On each side of a delivery robot, a fixed shell and a removable rear cover meet in an upright seam. This part ties both to the frame. Datum for the left side: the robot's axis, at the height of the fixing screws; x is left, y rearward.

- Frame: two 20 mm square uprights, outer faces at x = 151, centred at y = ±80. An M5 screw passes through each at z = 0 from outside; its head is 2.75 mm high.
- Shells: inside radius 209.5, seam at y = 22.6. One M4 screw per shell comes from outside toward the axis, 9 mm either side of the seam. The cover's screw is undone at every service.
- On one side of the robot a cable bundle passes the front upright's screw, 4.5 mm off the upright's face.
- The right side is the mirror image.
- 4,000 a year, dry surroundings.

The seam lies nearly 60 mm outside the uprights, so the part is a bridge: two feet on the uprights and a strap behind the shells. It is laser-cut from 1.5 mm galvanised steel and folded.

Behind the seam the strap has two flat facets with a shallow 5 degree ridge between them. Each facet is square to its own screw, so both shells are pulled down flat. The 5.4 mm holes take self-clinching M4 nuts, which give steel threads for repeated service.

Each foot lies flat on its upright and has a 5.5 mm hole for the M5 screw already there. Foot and head add up to 1.5 + 2.75 = 4.25 mm, which stays under the cable bundle.

The strap is 24 mm high and symmetric about its middle. Turned over, the same part fits the other side, so one blank covers all 4,000.

CAD program (CadQuery, mm):

```python
"""Seam bracket. It ties the barrel, which is the fixed shell, and the rear cover to two uprights, under the heads of their M5 screws."""

import math
import cadquery as cq


def tan(degrees):
    return math.tan(math.radians(degrees))


def around(radius, bearing):
    """(x, y) at a bearing from the front."""
    return radius * math.sin(math.radians(bearing)), -radius * math.cos(math.radians(bearing))


DRAFT = 0.6  # degrees
HAIRLINE = 0.3  # between barrel and rear cover
SKIRT_TOP = (244.5, 210)
RING_H = 27
BARREL_WALL = 4.2
BARREL_FOOT, BARREL_WAIST, BARREL_TOP = (240, SKIRT_TOP[1] + RING_H), (214, 480), (210, 910)
COVER_Y = 20  # the rear cover's upright seams start here, at the barrel's foot
SEAM_PLATE_H = 24
SEAM_SPAN = 5
SHEET_T = 1.5
CLEAR = {2.5: 2.9, 3: 3.4, 4: 4.5, 5: 5.5, 6: 6.6}  # ISO 273 medium
CLINCH = {4: (5.4, 7.9, 2), 5: (6.4, 8.7, 2), 6: (8.7, 11, 4)}  # self-clinching nuts: hole, body and height
PROFILE = 20
UPRIGHT_X, UPRIGHT_Y = 141, 80
SHELF_SCREW_Z = 500


def radius_at(inset, z):
    """How far the barrel's section reaches out at this height, above the waist."""
    (waist_r, waist_z), (top_r, top_z) = BARREL_WAIST, BARREL_TOP
    return waist_r - inset + (top_r - waist_r) * (z - waist_z) / (top_z - waist_z)


def cover_y(z):
    """The rear cover's upright edge, which leans by the barrel's draft"""
    return COVER_Y + (z - BARREL_FOOT[1]) * tan(DRAFT)


def seam_place(z):
    """The radius and the bearing at which a plate across the left seam touches the shells."""
    r = radius_at(BARREL_WALL, z + SEAM_PLATE_H / 2)
    return r, 90 + math.degrees(math.asin((cover_y(z) - HAIRLINE / 2) / r))


def bent_section(points, t):
    """Sheet of thickness t to the left of a line of points, bent with an inner radius of t."""
    line = [cq.Vector(*p) for p in points]
    ways = [(b - a).normalized() for a, b in zip(line, line[1:])]
    normals = [cq.Vector(-w.y, w.x) for w in ways]
    other = [p + (m + n) * (t / (1 + m.dot(n))) for p, m, n in zip(line, [normals[0], *normals], [*normals, normals[-1]])]
    section = cq.Sketch().polygon([*line, *reversed(other), line[0]])
    for k in range(1, len(line) - 1):
        inner, outer = (other[k], line[k]) if ways[k - 1].cross(ways[k]).z > 0 else (line[k], other[k])
        section = section.vertices(cq.selectors.NearestToPointSelector(inner.toTuple())).fillet(t).reset()
        section = section.vertices(cq.selectors.NearestToPointSelector(outer.toTuple())).fillet(2 * t).reset()
    return section


def seam_strap(z, front=(), rear=()):
    """A strap behind the left seam at this height, with a facet and a nut for each shell; it runs on through the points given. Its origin is on the barrel's axis."""
    r, bearing = seam_place(z)
    facets = [around(r, bearing + k * SEAM_SPAN) for k in (-1, 0, 1)]
    strap = (
        cq.Workplane("XY", origin=(0, 0, -SEAM_PLATE_H / 2))
        .placeSketch(bent_section([*front, *facets, *rear], SHEET_T))
        .extrude(SEAM_PLATE_H)
    )
    nut_hole = cq.Workplane("XZ", origin=(0, -r, 0)).circle(CLINCH[4][0] / 2).extrude(-2 * SHEET_T)
    for k in (-1, 1):
        strap = strap.cut(nut_hole.rotate((0, 0, 0), (0, 0, 1), bearing + k * SEAM_SPAN / 2))
    return strap


x, heel, toe = UPRIGHT_X + PROFILE / 2 + SHEET_T, UPRIGHT_Y - 14, UPRIGHT_Y + PROFILE / 2
screw_holes = (
    cq.Workplane("YZ", origin=(x, 0, 0))
    .pushPoints([(-UPRIGHT_Y, 0), (UPRIGHT_Y, 0)])
    .circle(CLEAR[5] / 2)
    .extrude(2 * SHEET_T, both=True)
)
bracket = seam_strap(SHELF_SCREW_Z, [(x, -toe), (x, -heel)], [(x, heel), (x, toe)]).cut(screw_holes)

result = bracket
```
